The back of a hollow reducer in a robot's wrist is open and has to be closed, so that its oil stays in while the input sleeve turns. The reducer's back face is the datum.

- Case: steel, 180 mm outside, 168 mm inside, so its rim is 6 mm wide.
- A disc inside the case turns 4 mm in from the back face.
- Input sleeve: 55 mm in diameter, standing 10 mm out of the back, at up to 3,000 rpm.
- Lip seal for the sleeve: 55 × 72 × 8 mm.
- The housing round the reducer has a 180 mm bore, and its floor is 55 mm behind the back face.
- Oil without pressure, no outside load.
- 2,000 a year; it is fitted once and should stay light, as it rides on the arm.

A rim 6 mm wide leaves little for screws, so the cap is pressed in. It is a ring turned from 6061-T6, anodised apart from its fits.

A spigot of 168.09 mm enters the case with 0.09 mm of interference. It is 3 mm long, which leaves 1 mm to the turning disc. Bare metal pressed together over so short a length can weep oil, so the spigot goes in with retaining compound all round, which seals the joint. The ring outside is 178 mm across, so it bears on the rim and still passes the housing's bore.

The seal sits outside the back face, in a 72 mm seat 8 mm deep, and this sets the ring's thickness at 8 mm. The sleeve stands out 10 mm, so the seal's whole width has a track under it. Behind the seal a floor 3 mm thick stops it from being pushed through. Its 61 mm hole clears the sleeve by 3 mm and lets oil reach the lip. Chamfers lead in both the spigot and the seal.

The part in FreeCAD (millimetres):

```python
"""A4 cap."""

import FreeCAD as App
import Part
from FreeCAD import Vector

VERY_TIGHT = 0.09
MOUTH = 0.5

A4_BODY = 180
A4_SLEEVE = 55
REDUCER_WALL = 6
A4_SEAL = (A4_SLEEVE, 72, 8)


def spin(points):
    """Revolves a profile (radius, height) about the z axis."""
    corners = [Vector(r, 0, z) for r, z in points]
    face = Part.Face(Part.makePolygon(corners + corners[:1]))
    return face.revolve(Vector(0, 0, 0), Vector(0, 0, 1), 360)


A4_CAP_R = A4_BODY / 2 - REDUCER_WALL + VERY_TIGHT / 2
A4_CAP_PROFILE = [(A4_SEAL[0] / 2 + 3, -3), (A4_CAP_R - 0.5, -3), (A4_CAP_R, -2.5), (A4_CAP_R, 0),
                  (A4_BODY / 2 - 1, 0), (A4_BODY / 2 - 1, A4_SEAL[2] - 1), (A4_BODY / 2 - 2, A4_SEAL[2]),
                  (A4_SEAL[1] / 2 + MOUTH, A4_SEAL[2]), (A4_SEAL[1] / 2, A4_SEAL[2] - MOUTH),
                  (A4_SEAL[1] / 2, 0), (A4_SEAL[0] / 2 + 3, 0)]

result = spin(A4_CAP_PROFILE)
Part.show(result)
```
